Design the plate that is both structure and sensor wiring of a 150 g classroom robot: 1,000 a year, inside a 135 mm circle, carrying a 20 N hand. From its centre (x along the axle, y rearward), 60 × 8 mm wheels turn through it at x = ±36.5, their axle 5 mm above its top, and 1.6 mm sensor boards with 12 mm tabs stand with outer faces at x = ±46.4. It takes M3 screws at (±24.5, ±25), 2.9 mm screws at (±7.5, −34.5), M2 at (±24, ±9.6), 1.5 mm pegs at (±24, ±12.7), 2.8 mm nut pilots at (±9, 11.5) and (0, 42), four-pin 2.54 mm headers along y at (±15.5, 25), four 0.6 mm wires 1.35 mm apart in a row at 60° to x about (52.8, −4.3) and (−52.8, 4.3), an 8.4 × 2 mm thermistor plug rising at (−16.5, 14) ahead of its two wires and the cell's two 1.2 mm leads, and a cable tie at (−5.5, 27).

Because the plate must also join sensors to connectors, I make it a circuit board: 1.6 mm FR4, etched and routed. A 120 mm disc leaves about 6 mm of board outside the furthest sensor wire.

Each wheel's chord at deck height is 59.2 mm, so a 64 × 11.5 mm slot clears it by 2.4 mm at each end, 1 mm inboard and 2.5 mm outboard. The narrowest neck between a slot's corner and the rim is 6.6 mm.

Outside each slot is a 12.3 × 1.9 mm seat for the sensor board's tab. The cutter runs out sideways at its ends, so the tab meets square faces. Routing commonly holds ±0.1 mm on each board, so with a 12.1 mm seat a 12.1 mm tab can meet 12.0 mm and jam by 0.1 mm; 12.3 mm leaves 0.05 to 0.25 mm at each end. The sensor board's thickness commonly holds ±10%, so it can reach 1.76 mm and jam by 0.06 mm in a 1.8 mm wide seat routed to 1.7 mm; 1.9 mm still clears it by 0.04 mm. Two 3 mm lugs back the tab on the wheel's side.

The thermistor plug passes nose first through a 6.5 × 11 mm hole, and two 3 mm holes take the tie. A row of four 0.8 mm holes near the front is spare.

CAD program (FreeCAD, mm):

```python
"""Chassis board."""

import math
import FreeCAD as App
import Part
from FreeCAD import Vector

BOARD_T = 1.6
POST_X, POST_Y = 24.5, 25
M2_HOLE, M3_HOLE = 2.2, 3.2
CHASSIS_D = 120
SLOT_L, SLOT_W, SLOT_X = 64, 11.5, 37.25
ROUTER_R = 0.5  # the slots' corners
CASTER_Y, CASTER_PITCH = -34.5, 15
SKID_Y = 42
LEAD_HOLE, LEAD_HOLE_W, LEAD_HOLE_L = (-16.5, 14), 6.5, 11  # passes the thermistor's plug nose first
TIE_X, TIE_Y, TIE_PITCH, TIE_HOLE = -5.5, 27, 6, 3  # the cable tie that relieves the motors' tabs
SPARE_Y, SPARE_PITCH, SPARE_HOLE = -46.2, 2, 0.8
HEADER_X, HEADER_Y, HEADER_PITCH, HEADER_HOLE = 15.5, 25, 2.54, 1.2
ENCODER_X = 46.4
ENCODER_TAB, TAB_PLAY = 12, 0.15  # the sensor board's tab sets it fore and aft; the play is at each end, and allows for routing to 0.1 on both boards
ENCODER_PLAY, ENCODER_LUG = 0.15, 3  # at each face, for a board up to 1.76 thick, and the lugs that back the tab
PIN_HOLE = 0.8
JOINT_AT, FOOT_PITCH, FOOT_TURN = (52.8, -4.3), 1.35, 60  # the middle of the row of four sensor wires; each wire has a hole of its own
ENCODER_SEAT = ENCODER_TAB + 2 * TAB_PLAY  # length of its slot in the chassis
BRACKET_X = 24
EAR_PITCH = 19.2
PEG_PITCH = 25.4
PEG_HOLE = 1.6
TRAY_SCREW_X = 9
TRAY_SCREW_Y = 11.5
SOLDER_NUT_HOLE = 3
SIDES = (1, -1)


def row(count, pitch):
    """Evenly spaced places about 0."""
    return [(k - (count - 1) / 2) * pitch for k in range(count)]


POST_PLACES = [(a * POST_X, b * POST_Y) for b in (-1, 1) for a in SIDES]
CASTER_PLACES = [(a * CASTER_PITCH / 2, CASTER_Y) for a in SIDES]
EAR_PLACES = [(a * BRACKET_X, y) for a in SIDES for y in row(2, EAR_PITCH)]
PEG_PLACES = [(a * BRACKET_X, y) for a in SIDES for y in row(2, PEG_PITCH)]
TRAY_PLACES = [(a * TRAY_SCREW_X, TRAY_SCREW_Y) for a in SIDES]
SOLDER_NUT_PLACES = [*TRAY_PLACES, (0, SKID_Y)]
TIE_PLACES = [(TIE_X + x, TIE_Y) for x in row(2, TIE_PITCH)]
FEET = [(JOINT_AT[0] + u * math.cos(math.radians(FOOT_TURN)), JOINT_AT[1] + u * math.sin(math.radians(FOOT_TURN))) for u in row(4, FOOT_PITCH)]


def block(x, y, width, length):
    """Box through the board, from its low corner."""
    return Part.makeBox(width, length, BOARD_T, Vector(x, y, 0))


def upright_edges(shape):
    return [e for e in shape.Edges if abs(e.CenterOfMass.z - BOARD_T / 2) < 0.01]


def encoder_seat():
    x0 = ENCODER_X - BOARD_T - ENCODER_PLAY
    x1 = ENCODER_X + ENCODER_PLAY
    y, r = ENCODER_SEAT / 2, ROUTER_R

    def line(a, b):
        return Part.LineSegment(Vector(*a), Vector(*b)).toShape()

    def arc(a, b, c):
        return Part.Arc(Vector(*a), Vector(*b), Vector(*c)).toShape()

    # the cutter runs out, so that the tab meets square ends
    wire = Part.Wire([
        line((x0, y), (x1, y)),
        arc((x1, y), (x1 + r, y - r), (x1, y - 2 * r)),
        line((x1, y - 2 * r), (x1, -y + 2 * r)),
        arc((x1, -y + 2 * r), (x1 + r, -y + r), (x1, -y)),
        line((x1, -y), (x0, -y)),
        arc((x0, -y), (x0 - r, -y + r), (x0, -y + 2 * r)),
        line((x0, -y + 2 * r), (x0, y - 2 * r)),
        arc((x0, y - 2 * r), (x0 - r, y - r), (x0, y)),
    ])
    return Part.Face(wire).extrude(Vector(0, 0, BOARD_T))


def wheel_slot():
    lug_gap = ENCODER_SEAT - 2 * ENCODER_LUG
    slot = block(SLOT_X - SLOT_W / 2, -SLOT_L / 2, SLOT_W, SLOT_L)
    slot = slot.fuse(block(SLOT_X, -lug_gap / 2, ENCODER_X - SLOT_X, lug_gap)).removeSplitter()
    corners = [e for e in upright_edges(slot) if e.CenterOfMass.x < ENCODER_X - BOARD_T]
    slot = slot.makeFillet(ROUTER_R, corners)
    return slot.fuse(encoder_seat()).removeSplitter()


def holes(places, diameter):
    return [Part.makeCylinder(diameter / 2, BOARD_T, Vector(x, y, 0)) for x, y in places]


slot = wheel_slot()
lead_hole = block(LEAD_HOLE[0] - LEAD_HOLE_W / 2, LEAD_HOLE[1] - LEAD_HOLE_L / 2, LEAD_HOLE_W, LEAD_HOLE_L)
lead_hole = lead_hole.makeFillet(1.5, upright_edges(lead_hole))

board = Part.makeCylinder(CHASSIS_D / 2, BOARD_T)
board = board.cut(slot)
board = board.cut(slot.rotated(Vector(0, 0, 0), Vector(0, 0, 1), 180))
board = board.cut(lead_hole)
board = board.cut([
    *holes(TIE_PLACES, TIE_HOLE),
    *holes(POST_PLACES + CASTER_PLACES, M3_HOLE),
    *holes(EAR_PLACES, M2_HOLE),
    *holes(PEG_PLACES, PEG_HOLE),
    *holes(SOLDER_NUT_PLACES, SOLDER_NUT_HOLE),
    *holes([(a * x, a * y) for a in SIDES for x, y in FEET], PIN_HOLE),
    *holes([(a * HEADER_X, HEADER_Y + y) for a in SIDES for y in row(4, HEADER_PITCH)], HEADER_HOLE),
    *holes([(x, SPARE_Y) for x in row(4, SPARE_PITCH)], SPARE_HOLE),
])

result = board.removeSplitter()
Part.show(result)
```
